The left upper arm of a posable figure has two plastic blocks on one steel bone. They must twist as one about it, and this outer cover is what ties them together. Distances are below the shoulder pivot, then behind the bone's axis.

- Both blocks have flat faces 3.7 mm outward of the bone's axis and reach 5.2 mm behind it.
- Upper block: pilots for 1.6 mm thread-forming screws at 14 / 3.6 and 21.5 / 3.6 mm.
- Lower block: the same at 34.4 / 3.6 and 37.9 / 2.5 mm.
- Between the blocks, springs of 8 mm diameter sit round the bone from 25 to 26 mm.
- Below the springs, from 27 to 32 mm, a strut's anchor is fixed to the bone. The blocks and the cover twist 45° each way past it, and toward the cover it reaches 3.55 mm from the bone's axis.
- An armour cap seats 8 mm outward, on two more such screws at 18.6 / 6.4 and 24.4 / 5.8 mm, which enter 4 mm.
- Twist to carry: 0.12 N m.
- The cover is seen when the armour is off.
- Quantity: 150 a year.

The cover is a strap that has to be stiff over the gap between two blocks. I print it in PA12, as a plate 1.8 mm thick and about 30 mm long.

A flat plate would flex as the lower block is twisted, so a rib runs along the rear edge. It reaches 3.2 mm inward of the plate and passes 0.2 mm behind the blocks. The twist itself is small: 120 N mm at about 5.2 mm from the bone's axis is 23 N on the screws.

The four screw heads are partly sunk, with 1 mm of floor under each. The springs reach 4 mm from the axis and the plate begins at 3.7 mm, so I hollow its inner face to a radius of 4.3 mm there.

Two bosses of 4 mm diameter rise to the cap's seat. Their pilots are 4.6 mm deep for the 4 mm of screw, so the point doesn't bottom.

The model, in CadQuery:

```python
"""Upper arm cover left."""

import cadquery as cq

TAPPER_PILOT = 1.25
TAPPER_HOLE = 1.8
TAPPER_POCKET = 3.3
PILOT_DEPTH = 4.6  # for a shell's screw in nylon
DISC_D, DISC_T, SHIM_T = 8, 0.4, 0.2  # disc spring EN 16983 B 8 as fitted, about 100 N, on a DIN 988 shim that spares the nylon
TWIST_STACK_T = 2 * DISC_T + SHIM_T  # a limb's twist has two in series, squeezed 0.3 in all, so that bedding-in leaves its setting
TWIST_BLOCK_END = -25  # the upper block ends here, on the shim of the disc spring
COVER_X, COVER_SEAT, COVER_SCREW_Z = (3.7, 5.5), 4.7, -3.6
COVER_BEVEL = 0.4
COVER_RIB_X, COVER_RIB_Z = (0.5, 5.1), (-6.8, -5.4)  # stiffens a cover
ARM_COVER = [(-10.6, -3.5), (-10.6, 1.5), (-12, 3), (-15.5, 3), (-16.5, 2), (-25, 2), (-26.5, 3), (-33, 3), (-33, -0.5), (-36.3, -0.8), (-39.2, -0.4), (-40.2, -1.6),
             (-40.2, -3.6), (-36.3, -6), (-12, -6)]
ARM_COVER_SCREWS = [(y, COVER_SCREW_Z) for y in (-14, -21.5, -34.4)] + [(-37.9, -2.5)]
CAP_PILOTS, CAP_BOSS_D, CAP_BOSS_X = [(-18.6, -6.4), (-24.4, -5.8)], 4, (COVER_X[0], 8)  # the arm cap's screws, in bosses at the cover's rear edge
FAR = 100


def inset(outline, by):
    """The counterclockwise outline with every edge moved inward."""
    moved = []
    for before, point, after in zip(outline[-1:] + outline[:-1], outline, outline[1:] + outline[:1]):
        a = (cq.Vector(*point) - cq.Vector(*before)).normalized()
        b = (cq.Vector(*after) - cq.Vector(*point)).normalized()
        scale = by / (1 + a.dot(b))
        moved.append((point[0] - (a.y + b.y) * scale, point[1] + (a.x + b.x) * scale))
    return moved


def rods(centres, d, start, length):
    """Cylinders along x."""
    return cq.Workplane("YZ", origin=(start, 0, 0)).pushPoints(centres).circle(d / 2).extrude(length)


# The plate, bevelled at its outer face
plate = (
    cq.Workplane("YZ", origin=(COVER_X[0], 0, 0))
    .polyline(ARM_COVER).close()
    .workplane(offset=COVER_X[1] - COVER_X[0] - COVER_BEVEL)
    .polyline(ARM_COVER).close()
    .workplane(offset=COVER_BEVEL)
    .polyline(inset(ARM_COVER, COVER_BEVEL)).close()
    .loft(ruled=True)
)

rib_y = (ARM_COVER_SCREWS[2][0] + 1, ARM_COVER_SCREWS[0][0])
rib = (
    cq.Workplane("XY")
    .box(COVER_RIB_X[1] - COVER_RIB_X[0], rib_y[1] - rib_y[0], COVER_RIB_Z[1] - COVER_RIB_Z[0], centered=False)
    .translate((COVER_RIB_X[0], rib_y[0], COVER_RIB_Z[0]))
    .edges()
    .chamfer(0.3)
)

disc_spring_room = (
    cq.Workplane("ZX", origin=(0, TWIST_BLOCK_END - TWIST_STACK_T - 0.3, 0))
    .circle((DISC_D + 0.6) / 2)
    .extrude(TWIST_STACK_T + 0.6)
)

cover = (
    plate
    .union(rods(CAP_PILOTS, CAP_BOSS_D, CAP_BOSS_X[0], CAP_BOSS_X[1] - CAP_BOSS_X[0]))
    .union(rib)
    .cut(disc_spring_room)
    # Clearance holes for the thread-forming screws, counterbored from the seat outward
    .cut(rods(ARM_COVER_SCREWS, TAPPER_HOLE, COVER_SEAT, -FAR))
    .cut(rods(ARM_COVER_SCREWS, TAPPER_POCKET, COVER_SEAT, FAR))
    .cut(rods(CAP_PILOTS, TAPPER_PILOT, CAP_BOSS_X[1] - PILOT_DEPTH, FAR))
)

result = cover
```
